In a hand pipette, the pawl hangs on the thumb lever and pushes a toothed rack one to five teeth per press. Datum: its pin's axis at the end of the push; "in" is toward the rack, "down" the way it pushes.
- Pin 2 mm across, between lever legs 8.9 mm apart.
- The rack is glass-filled plastic. Its 1 mm pitch teeth have crests 7.34 mm in and roots 7.84 mm in, and lie between ledges 5.4 mm apart. The pushed flank ends 12.5 mm down.
- A 3 mm stop screw, centred 1.8 mm in, ends the push 12.3 mm down.
- A steel strip masks unused teeth. Its face is 6.9 mm in, and its edge ends 1.85 to 5.85 mm above the pushed flank. The pawl slides on it, drops off and skips back.
- A leg spring, 3.4 mm across and 1.5 mm long, shares the pin and presses the pawl in, 9 mm down.
- Worst push: 20 N × 54/29.5 = 37 N.
- 20,000 a year; ethanol wipes.

The tip rubs on steel and on glass-filled teeth at every press, so it has to be hard. I choose 420 stainless, hardened to 52 HRC. The body is 8.4 mm wide with a 2.1 mm hole, too thick to stamp, and the beak and spring recess would each need milling. At 20,000 a year, metal injection moulding forms them all at once.

The beak is 4 mm wide and passes between the ledges with 0.7 mm each side. Behind it the belly is set back 1.05 mm and runs straight for 5.5 mm. With the tip in a tooth, it clears the strip by about 0.1 mm even at the five-tooth setting.

The tip sits 7.8 mm in and 12.5 mm down from the pin, so a 37 N push also presses it in with 37 × 7.8/12.5 = 23 N, which keeps it in the tooth. A separate nose meets the stop screw only 1.2 to 2.2 mm off the pin's line, so stopping hardly turns the pawl.

One side is cut away for the spring, whose leg bears on the ledge left there. The eye keeps 6 mm on the pin, which carries the push and the 23 N together, √(37² + 23²) = 43.6 N: 43.6/(6 × 2) = 3.6 MPa.

CAD program (CadQuery, mm):

```python
"""Pawl."""

import cadquery as cq

PIN_D = 2
PAWL_TIP, PAWL_W, PAWL_LEDGE, PAWL_BELLY = (7.8, 12.5), 8.4, (4.8, 1.8), 1.05
PAWL_NOSE, BEAK_W, BEAK_ROOT = (1.2, 12.3), 4, 0.65  # the nose meets the stop screw nearly in line with the pin


def make_pawl():
    # About its pin, as it lies in a tooth
    (x, y), (ledge_x, ledge_z), (nose_x, nose_y) = PAWL_TIP, PAWL_LEDGE, PAWL_NOSE
    outline = (
        cq.Sketch()
        .polygon([(x, y), (x - 1.8, y - 0.1), (4, nose_y - 0.5), (nose_x + 1, nose_y), PAWL_NOSE, (nose_x, 6.8), (-1.7, 1), (1.4, 1),
                  (x - PAWL_BELLY, y - 6.2), (x - PAWL_BELLY, y - BEAK_ROOT), (x, y - 0.1), (x, y)])
        .circle(2.1)
        .clean()
    )
    pawl = cq.Workplane("XY").placeSketch(outline).extrude(PAWL_W / 2, taper=0.5).mirror("XY", union=True)

    # room for the spring, whose inner leg bears on the ledge
    pawl = pawl.cut(
        cq.Workplane("XY")
        .box(10, 30, PAWL_W, centered=(False, True, False))
        .translate((ledge_x - 10, 0, -ledge_z - PAWL_W))
    )

    for side in (1, -1):  # the beak passes between the rack's ledges
        pawl = pawl.cut(
            cq.Workplane("XY")
            .box(5, 30, PAWL_W, centered=(False, True, True))
            .translate((x - PAWL_BELLY - 0.1, 0, side * (PAWL_W + BEAK_W) / 2))
        )

    return pawl.cut(cq.Workplane("XY").circle(PIN_D / 2 + 0.05).extrude(PAWL_W, both=True))


result = make_pawl()
```
